A motor's steel worm sticks out into a gear box, and its free end needs support. The same part should keep grease on the worm.

Datum: the middle of the mesh, on the worm's axis, positive towards the free end. The worm is 10.2 mm across from -11 to 11; then comes a 4.5 mm journal to 28.5. The wheel, 36.9 mm across and 9 mm wide, has its axis 21 mm below and square to the worm's.

Two bores of about 14.4 mm locate the part: one in the housing, from -16 towards the motor, and one in the cover, from 15 to 32, which narrows to 14.1. Both have a slot on top, 2.6 mm wide, out to a radius of 10.4 mm; it ends at -22.1 and 17.5. The part is pushed in from the cover's side. The journal turns at about 3,450 rpm with about 50 N of side load. 200,000 a year.

Bearing and grease cover can be one moulding, because both are centred by the same two bores. Acetal runs well on greased steel.

The hood is 14.2 mm outside and 10.8 mm inside at its closed end, widening with draft. That leaves at least 0.3 mm round the worm and a wall of 1.4 to 1.7 mm. It is open below for the wheel. At 15 mm it closes into a blind bush for the journal, 4.6 mm at its floor and slightly wider at its mouth for draft. About 12 mm of journal lies inside, but as drawn it does not bear on all of that: the draft of 0.5 degrees opens the bore by 0.1 mm a side over this length, far more than acetal gives under 50 N. A new bush carries on roughly the last 2 mm of the journal, at 50 / (4.5 x 2) = 5.6 MPa and 0.8 m/s, and would wear fast there. Before the part is made, the bore must become parallel, 4.6 mm from 15.8 mm to the floor, on a polished core. Then the 12 mm bear, and the pressure is 50 / (4.5 x 12) = 0.9 MPa. The floor is at 29.5 mm, 1 mm beyond the journal's end, and holds grease in.

Round the bush, four 1.6 mm ribs reach the cover's bore. A solid end would be thick and would sink. A 2.2 mm key along the top fits both slots and keeps the opening towards the wheel. One slide forms hood and bush together, so they stay in line.

The model, in build123d:

```python
"""Worm sleeve. A hood over the worm, open toward the wheel (+y), with the journal's bush on four ribs at its end."""

import math
from build123d import *

RIB_DRAFT = 0.5
MOTOR_Z = 21
MODULE = 1.25
WHEEL_TEETH = 26
HELIX = 19
WHEEL_PD = WHEEL_TEETH * MODULE / math.cos(math.radians(HELIX))
WHEEL_D = WHEEL_PD + 2 * MODULE
WORM_JOURNAL_D = 4.5
SLEEVE_D, SLEEVE_BORE, SLEEVE_FROM, SLEEVE_DISC, SLEEVE_TO = 14.2, 10.8, -22, 15, 31
SLEEVE_BUSH_D = 8.6
SLEEVE_RIB = 1.6
SLEEVE_KEY_W = 2.2
SLEEVE_KEY_TO = 17.4
TOWER_D = 19


def slope(length, angle=RIB_DRAFT):
    return length * math.tan(math.radians(angle))


def outline(*points):
    """A closed outline through (u, v); (u, v, r) rounds that corner."""
    with BuildSketch() as sketch:
        add(Face(Wire.make_polygon([p[:2] for p in points])))
        for u, v, r in (p for p in points if len(p) == 3):
            fillet(sketch.vertices().sort_by_distance((u, v, 0))[0], r)
    return sketch.sketch


def drafted(profile, wide, narrow, plane=Plane.XY, angle=RIB_DRAFT, mode=Mode.ADD):
    """Extrudes a profile along the plane's normal from the level wide to the level narrow, with draft."""
    with BuildPart() as feature:
        extrude(profile, amount=abs(narrow - wide), dir=(0, 0, 1), taper=angle)
        if narrow < wide:
            mirror(about=Plane.XY, mode=Mode.REPLACE)
    add(feature.part.moved(plane.location * Pos(0, 0, wide)), mode=mode)


def straight(profile, start, end, plane=Plane.XY, mode=Mode.ADD):
    drafted(profile, start, end, plane, 0, mode)


def turned(*points, at=Location(), mode=Mode.ADD):
    """Revolves an outline of (radius, z) about z."""
    with BuildPart() as feature:
        revolve(outline(*points).moved(Plane.XZ.location), Axis.Z)
    add(feature.part.moved(at), mode=mode)


def hood_room():
    """The room for the worm, and the blind bush for its journal, which keeps its grease."""
    r, bore, floor = SLEEVE_BORE / 2, WORM_JOURNAL_D / 2 + 0.05, SLEEVE_TO - 1.5
    with BuildPart() as room:
        turned((0, SLEEVE_FROM), (r + slope(SLEEVE_DISC - SLEEVE_FROM), SLEEVE_FROM), (r, SLEEVE_DISC), (bore + 0.8, SLEEVE_DISC),
               (bore + slope(floor - SLEEVE_DISC), SLEEVE_DISC + 0.8), (bore, floor), (0, floor))
    return room.part


r, bush, key, rib, back = SLEEVE_D / 2, SLEEVE_BUSH_D / 2, SLEEVE_KEY_W / 2, SLEEVE_RIB / 2, SLEEVE_DISC + 3
with BuildPart() as sleeve:
    turned((0, back), (r, back), (r - 0.1, SLEEVE_TO - 4), (bush, SLEEVE_TO - 1), (0, SLEEVE_TO - 1))
    with BuildSketch() as cross:
        Rectangle(SLEEVE_D + 1, 2 * rib)
        Rectangle(2 * rib, SLEEVE_D + 1)
    straight(cross.sketch, back, SLEEVE_TO, mode=Mode.INTERSECT)
    turned((0, SLEEVE_FROM), (r - 0.6, SLEEVE_FROM), (r, SLEEVE_FROM + 0.6), (r, back), (bush, back, 0.5), (bush, SLEEVE_TO, 0.8), (0, SLEEVE_TO))
    straight(outline((-key, -r + 1), (-key + 0.05, -TOWER_D / 2), (key - 0.05, -TOWER_D / 2), (key, -r + 1)), SLEEVE_FROM, SLEEVE_KEY_TO)
    edge = MOTOR_Z - WHEEL_D / 2 - 1
    straight(outline((-r, r), (-r, edge), (-r + 1.2, edge), (0, -edge), (r - 1.2, edge), (r, edge), (r, r)), SLEEVE_FROM, SLEEVE_DISC, mode=Mode.SUBTRACT)
    add(hood_room(), mode=Mode.SUBTRACT)

result = sleeve.part
```
